Behind a stacker's hood, a control cabinet stands on a hollow plinth through which its cables rise. This part forms the plinth's visible outside.

- It stands on a steel deck 890 wide. The cabinet above is 890 wide and 370 deep, and the plinth should be flush with it at the rear and sides.
- Between the deck and the cap plate under the cabinet there are 131 mm.
- The front is closed by a separate plate, out of sight.
- Four posts, 30 mm square, carry the cabinet's screws. Their centres are 424 to each side of the middle, 24 and 346 from the rear face.
- A ledge 660 long and 25 deep will be welded to the rear face, its top 53 above the deck. Someone leaning there may load it with 1 kN.
- No sharp corners towards people.
- 150 a year.

Three sides are seen and the fourth is not, so I fold the three from one strip. The rear corners are then smooth bends with no weld to grind, which separate plates would need. The open front lets the strip go round the posts and is closed afterwards.

- Material: S235, 3 mm, laser-cut, folded twice on the brake, welded to the deck and painted.
- Outside it measures 890 × 370 mm, flush with the cabinet, and is 131 mm high to fill the gap.
- The inside bend radius is 3 mm, so people meet a 6 mm radius outside.
- The posts' faces lie 439 mm from the middle and the wall's inner face 442, which leaves 3 mm.
- The ledge's load acts at most 25 mm out: 25 N·m. Even if only 200 mm of the 3 mm wall took it, that would be 25,000 / 300 = 83 MPa, so the wall needs no rib behind the ledge.

The part in build123d (millimetres):

```python
"""Plinth wall."""

from build123d import *

HALF = 445
BODY_TOP = 970
TOP_DECK = 6
PLINTH = 3
CABINET_Z = 1110
CABINET_L = 370
PLINTH_Z = BODY_TOP + TOP_DECK
Z = Vector(0, 0, 1)


def outline(*corners):
    """A face through corners (u, v), or (u, v, radius) where one is rounded."""
    face = Face(Wire.make_polygon([c[:2] for c in corners]))
    for c in corners:
        if len(c) > 2 and c[2]:
            face = face.fillet_2d(c[2], [face.vertices().sort_by_distance((*c[:2], 0))[0]])
    return face if face.normal_at().Z > 0 else -face


def folded(corners, thickness, radius):
    """The section of a bent sheet that lies to the left of a line of corners; a third figure is that bend's own inside radius."""
    points = [Vector(c[:2]) for c in corners]
    ways = [(b - a).normalized() for a, b in zip(points, points[1:])]
    near, far = [], []
    for c, p, a, b in zip(corners, points, [ways[0], *ways], [*ways, ways[-1]]):
        q = p + Z.cross(a + b) * (thickness / (1 + a.dot(b)))
        inside, turn = c[2] if len(c) > 2 else radius, a.cross(b).Z
        radii = (0, 0) if abs(turn) < 1e-9 else (inside + thickness, inside) if turn > 0 else (inside, inside + thickness)
        near.append((p.X, p.Y, radii[0]))
        far.append((q.X, q.Y, radii[1]))
    return outline(*near, *far[::-1])


PLINTH_H = CABINET_Z - PLINTH_Z - PLINTH

with BuildPart() as wall:
    extrude(folded([(-HALF, CABINET_L), (-HALF, 0), (HALF, 0), (HALF, CABINET_L)], PLINTH, PLINTH), PLINTH_H, dir=Z)

result = wall.part
```
